We need the shaft of a stepper motor, 20,000 a year. Measure from the mounting face, z = 0, forward positive.

- Coupling: 8 mm bore, on a shaft end reaching z = 20.6, flat 0.5 deep and 15 long.
- Bearings: bore 10, 8 wide; inner rings stop at z = -10.75 (front) and -75.25 (rear).
- Rotor: four cores and two axially magnetised rings, z = -14 to -71, fitted from the rear. Core bores are 12.45, with a tongue 2.96 wide and 0.8 high that sets their angle; magnet bores 12.7.
- Encoder hub: bore 6.35, 7.4 long, z = -94.6 to -102, slid up to 0.8 forward for setting; M2.5 set screw at z = -99.3.

It carries 3 N m, 90 N sideways at z = 10 and 15 N along the axis. The rotor is ground on it afterwards, to run in an air gap of 0.075.

The magnets sit round this shaft, and magnetic steel would carry part of their flux past the cores. So it is stainless 303, which is barely magnetic and turns well. At the coupling flat, 3 N m gives 16 × 3,000 / (π × 7.5³) = 36 MPa, which 303 takes easily.

A 14 mm collar stops the front bearing on one side and the cores on the other. The cores press on a knurl ground to 12.5, 0.05 over their bore. Before it comes a 12.4 step, on which a core slides and finds the keyway before the knurl grips. The keyway's floor is 5.25 from the axis, above the 10.003 journals, so the cutter runs out without marking them.

Journals and knurl are ground between centres, which also serve for grinding the rotor. Reliefs at the three locating shoulders let parts seat square. The rear stub is 6.33, starts 0.8 ahead of the hub, and has a 5 mm flat for the set screw.

CAD program (FreeCAD, mm):

```python
"""Shaft."""

import math
import FreeCAD as App
import Part
from FreeCAD import Vector

SHEET_T, STATOR_SHEETS = 0.5, 126  # the die gauges the strip and stacks to height, within half a sheet
FRONT_L = 11.5
REAR_L = 12.5
STACK_L = STATOR_SHEETS * SHEET_T
STACK_FRONT = -FRONT_L
STACK_REAR = STACK_FRONT - STACK_L
STACK_MID = STACK_FRONT - STACK_L / 2
BODY_REAR = STACK_REAR - REAR_L
CORE_SHEETS = 26
KNURL_D, CORE_TIGHT = 12.5, 0.05  # the knurl's crests are ground to this size
KEY_W = 3.0
KEYWAY_DEPTH = 1.0
MAGNET_T = 2.5
CORE_BORE = KNURL_D - CORE_TIGHT
CORE_L = CORE_SHEETS * SHEET_T
ROTOR_L = 4 * CORE_L + 2 * MAGNET_T
ROTOR_AHEAD = 0.5  # of the stator's middle: the cores stack up from the collar, so their scatter needs room at the rear
ROTOR_MID = STACK_MID + ROTOR_AHEAD
ROTOR_FRONT, ROTOR_REAR = ROTOR_MID + ROTOR_L / 2, ROTOR_MID - ROTOR_L / 2
BEARING_BORE = 10.0
BEARING_W = 8.0
SHOULDER_SPAN = 64.5
JOURNAL_D = BEARING_BORE + 0.003
FRONT_BEARING = STACK_MID + SHOULDER_SPAN / 2
REAR_SHOULDER = STACK_MID - SHOULDER_SPAN / 2
REAR_BEARING = REAR_SHOULDER - BEARING_W
POST_H = 3.0
BOARD_T = 1.6
BOARD_FACE = BODY_REAR - POST_H - BOARD_T
READER_ARM = 3.5
DISC_GAP = 0.5  # to the reader's inner arm, set with a feeler; 0.8 is left behind it, and 0.45 when the shaft is pushed in
HUB_FLANGE_T = 1.0
HUB_L = 7.4
HUB_BORE = 6.35
HUB_FACE = BOARD_FACE - READER_ARM - DISC_GAP + HUB_FLANGE_T
HUB_FREE = 0.8  # from the shaft's shoulder: room to set the gap
SHAFT_D, SHAFT_OUT = 8.0, 20.6
FLAT_DEPTH, FLAT_L, STUB_FLAT_L = 0.5, 15.0, 5.0
STOP_D, STUB_D = 14.0, HUB_BORE - 0.02  # the collar stops the cores and the front bearing
START_D, KNURL_OVER = CORE_BORE - 0.05, 0.5  # a core slides over this step and finds the keyway before the knurl grips it
RELIEF_W, RELIEF_DEPTH = 0.8, 0.15  # at the three shoulders that locate
SHAFT_END = HUB_FACE - HUB_L
SHAFT_CHAMFER, STEP_CHAMFER, CENTRE_D = 0.5, 0.3, 2.0
SHAFT_STEPS = [(SHAFT_D, FRONT_BEARING + BEARING_W + 0.5), (JOURNAL_D, FRONT_BEARING), (STOP_D, ROTOR_FRONT), (KNURL_D, ROTOR_REAR - KNURL_OVER),
               (START_D, REAR_SHOULDER), (JOURNAL_D, REAR_BEARING - 0.5), (SHAFT_D, HUB_FACE + HUB_FREE), (STUB_D, SHAFT_END)]
RELIEFS = [(JOURNAL_D, FRONT_BEARING, 1), (KNURL_D, ROTOR_FRONT, -1), (JOURNAL_D, REAR_SHOULDER, -1)]
KEYWAY_FLOOR = KNURL_D / 2 - KEYWAY_DEPTH


def slope(height, degrees):
    return height * math.tan(math.radians(degrees))


def shaft_profile(stock=0.0):
    """The shaft's outline (radius, z) from the tip to the rear end; stock is left on the ground steps, which are all but the collar."""
    points, start, collar = [], SHAFT_OUT, SHAFT_STEPS.index((STOP_D, ROTOR_FRONT))
    for k, (d, end) in enumerate(SHAFT_STEPS):
        more = stock * (k != collar)
        r, edge = d / 2 + more, (SHAFT_CHAMFER if k == 0 else STEP_CHAMFER) + more
        points += [(r - edge, start), (r, start - edge)] if k <= collar else [(r, start)]
        if d == KNURL_D:  # it ramps down to the next step
            points += [(r, end + edge)]
        else:
            points += [(r, end + edge), (r - edge, end)] if k >= collar else [(r, end)]
        start = end
    return points


def ring(outside, bore, thickness, z):
    base = Vector(0, 0, z)
    return Part.makeCylinder(outside / 2, thickness, base).cut(Part.makeCylinder(bore / 2, thickness, base))


centre = slope(CENTRE_D / 2, 60)
outline = [(0, SHAFT_END + centre), (CENTRE_D / 2, SHAFT_END), *shaft_profile()[::-1], (CENTRE_D / 2, SHAFT_OUT), (0, SHAFT_OUT - centre)]
points = [Vector(r, 0, z) for r, z in outline]
profile = Part.Face(Part.makePolygon(points + points[:1]))
shaft = profile.revolve(Vector(0, 0, 0), Vector(0, 0, 1), 360)

for d, z, length in ((SHAFT_D, SHAFT_OUT, FLAT_L), (STUB_D, SHAFT_END, STUB_FLAT_L)):
    shaft = shaft.cut(Part.makeBox(2 * FLAT_DEPTH, d, 2 * length, Vector(d / 2 - FLAT_DEPTH, -d / 2, z - length)))

for d, z, side in RELIEFS:
    shaft = shaft.cut(ring(STOP_D, d - 2 * RELIEF_DEPTH, RELIEF_W, z + (side - 1) * RELIEF_W / 2))

keyway_l = SHOULDER_SPAN + 2
shaft = shaft.cut(Part.makeBox(STOP_D, KEY_W, keyway_l, Vector(KEYWAY_FLOOR, -KEY_W / 2, STACK_MID - keyway_l / 2)))

result = shaft.removeSplitter()
Part.show(result)
```
